Up to two action cameras ride lens down in the belly of a foam survey drone, and the user must be able to lift them out by hand. Design what holds them; 1,000 a year.

Datum is the centre of the cradle's underside. Each camera is 59 mm fore and aft, 41 mm wide and 21 mm high, and weighs 75 g. Its lens barrel, 22 mm across, is 13 mm ahead of the body's centre and stands 9 mm down. The lens axes must be 24 mm to each side and 13 mm ahead of datum. Below the underside is a 6 mm thick ring with a 24 mm bore, then a clear pane; stop the lens 1 mm above the pane. The belly recess is 100.2 x 72.2 mm at its floor and widens upward by 2° per side, and a strap 1 mm thick comes up each side and closes over the top. In line with each camera, the belly's foam has a finger notch at both ends of the recess, 28 mm wide, from 11 mm above datum upward and out to 16 mm from the camera. Allow 15 N per camera in a hard landing.

Foam grips a camera without scratching it and soaks up landing shocks, so the cradle is one bead-foam moulding. Its foot is 98 x 72 mm and its sides lean out with the recess's, which leaves the strap its 1 mm at each side.

The lens sets the floor. It stands 9 mm down and must end 5 mm below the underside, so the base is 4 mm thick. Two 23 mm holes let the barrels through.

Each pocket is 40 x 58 mm at its floor, 1 mm smaller than the camera both ways, so the foam squeezes it. The pocket widens by only 1° per side, so some grip remains at the top. It is 21 mm deep, which brings the camera's back level with the rim, where the strap bears on it.

A camera held that firmly needs finger room. Notches 28 mm wide and 14 mm deep cut through the end walls before and behind each one. These walls are only 7 mm thick, but the notches run on into the belly's, so a fingertip gets 16 mm. The rear notch also lets a trigger lead out.

CAD program (build123d, mm):

```python
"""Camera cradle."""

import math
from build123d import *

DRAFT = 2
CAMERA = (41, 59, 21)
LENS_D = 22
LENS_OFF = -13
CAMERA_X = -24
CAMERA_BAYS = (CAMERA_X, -CAMERA_X)
CRADLE, CRADLE_BASE, CAMERA_GRIP = (98, 72, 25), 4, 1
FINGER_W, FINGER_L, FINGER_DEPTH = 28, 16, 14  # a notch before and behind each camera


def oblong(x, y, width, length, corner=1):
    with BuildSketch() as sketch:
        with Locations((x, y)):
            RectangleRounded(width, length, corner)
    return sketch.face()


def pocket(face, floor, mouth, draft=DRAFT):
    """A prism of that outline at the floor, which widens toward the mouth."""
    grown = face.outer_wire().offset_2d(abs(mouth - floor) * math.tan(math.radians(draft)), kind=Kind.INTERSECTION)
    return Solid.make_loft([Pos(0, 0, floor) * face.outer_wire(), Pos(0, 0, mouth) * grown], ruled=True)


def rod(a, b, diameter):
    way = Vector(b) - Vector(a)
    return Solid.make_cylinder(diameter / 2, way.length, Plane(a, z_dir=way))


def finger_ways():
    """The finger notches, long enough to run on into those in the belly's foam before and behind the cradle."""
    return [pocket(oblong(x, 0, FINGER_W, CAMERA[1] + 2 * FINGER_L, 2), CRADLE[2] - FINGER_DEPTH, CRADLE[2] + 1) for x in CAMERA_BAYS]


def cradle_outer():
    return pocket(oblong(0, 0, *CRADLE[:2], 4), 0, CRADLE[2])


def cradle_rooms():
    """For each of two cameras: its pocket, a hole for the lens, and the finger notches, whose rear one also passes the trigger lead."""
    pockets = [pocket(oblong(x, 0, CAMERA[0] - CAMERA_GRIP, CAMERA[1] - CAMERA_GRIP, 2), CRADLE_BASE, CRADLE[2] + 1, 1) for x in CAMERA_BAYS]
    return [*pockets, *[rod((x, LENS_OFF, 0), (x, LENS_OFF, CRADLE_BASE + 1), LENS_D + 1) for x in CAMERA_BAYS], *finger_ways()]


with BuildPart() as part:
    add(cradle_outer())
    add(cradle_rooms(), mode=Mode.SUBTRACT)

result = part.part
```
